Inside a portable mover, a 3.7 kg battery slides into a cage from the front, and something must keep it there yet come off quickly for a battery change. The cage ends in two ears with M4 threads 110 mm apart, each ear 24 mm high; the pack's front face is 85 mm wide and lies 2 mm behind them, with a foam pad 70 x 20 x 3 mm to fill the gap. A finger pocket in the pack starts 24 mm above the screws' line and must stay open, and the hull's walls are 133 mm apart. When the machine is stood on its front end and set down hard, allow five times the pack's weight, 180 N. Need: 1,500 a year, in a dry space.

A flat strap across the pack is enough, with one screw at each end. It is laser-cut from 3 mm 5052-H32 sheet and needs no folds.

The pad spreads the 180 N over 70 mm, so the bending moment at the middle is 90 x (55 - 17.5) = 3,375 N·mm. Over a section of 24 x 3 mm this gives 94 MPa, about half of what this sheet bears before it yields.

The strap is 24 mm high, like the ears it rests on, and so stays 12 mm below the finger pocket. At 122 mm long it covers both ears and clears the hull's walls by over 5 mm a side. Its 4.5 mm holes let M4 screws find their threads when the cage has spread a little.

CAD program (build123d, mm):

```python
"""Battery clamp."""

from functools import cache
from build123d import *

SIDES = (1, -1)  # right, left
CLEAR = {3: 3.4, 4: 4.5, 5: 5.5, 6: 6.6, 8: 9}  # clearance holes, ISO 273 medium
CLAMP_T = 3
EAR_X = 61
EAR_H = 24
EAR_SCREW_X = 55


def slab(face, thickness):
    """A flat piece of that outline, from z = 0 up."""
    with BuildPart() as piece:
        extrude(face, amount=thickness, dir=(0, 0, 1))
    return piece.part


def clamp_outline():
    with BuildSketch() as clamp:
        RectangleRounded(2 * EAR_X, EAR_H, 3)
        with Locations(*[(s * EAR_SCREW_X, 0) for s in SIDES]):
            Circle(CLEAR[4] / 2, mode=Mode.SUBTRACT)
    return clamp.face()


@cache
def make_battery_clamp():
    return slab(clamp_outline(), CLAMP_T)


result = make_battery_clamp()
```
